We need a cover for the underside of a robot's base. A loop of cable lies on it and slides a little as the robot turns; the cable weighs less than 2 kg.

Take the base's sole, which stands on the floor, as the datum. The cover's seat is a round recess, 300 mm across and 5 mm deep. The opening inside it is 276 mm across. Four M4 threads, 9 mm deep, lie in the seat on a 288 mm circle, at 45° to the base's sides. Nothing may stand below the sole, screw heads included. The floor may be wet with coolant. We build 1,200 robots a year, with one cover each.

The cover carries only a little cable, so a flat steel disc is enough. I laser cut it from 2 mm DC01, which needs no tool, and zinc plate it against the wet floor.

The diameter is 299 mm, leaving 0.5 mm all round in the 300 mm recess. It overlaps the 276 mm opening by 11.5 mm, which gives the screws a land. Four 4.5 mm holes on the 288 mm circle clear the M4 threads and leave 3.25 mm of metal to the edge.

The recess depth settles the thickness. An M4 button head is 2.2 mm high, so sheet and head take 4.2 of the 5 mm, and the heads stay 0.8 mm clear of the floor.

CAD program (CadQuery, mm):

```python
"""Bottom cover. z = 0 is its upper face, which lies on the seat 5 mm above the sole, and +z points down to the floor."""

import cadquery as cq

CLEAR = {3: 3.4, 4: 4.5, 5: 5.5, 6: 6.6, 8: 9, 10: 11}
BOTTOM_D, BOTTOM_T = 299, 2  # the cover under the cable loop

# Evenly spaced holes that straddle the centre line.
result = (
    cq.Workplane("XY")
    .circle(BOTTOM_D / 2)
    .polarArray(288 / 2, 45, 360, 4)
    .circle(CLEAR[4] / 2)
    .extrude(BOTTOM_T)
)
```
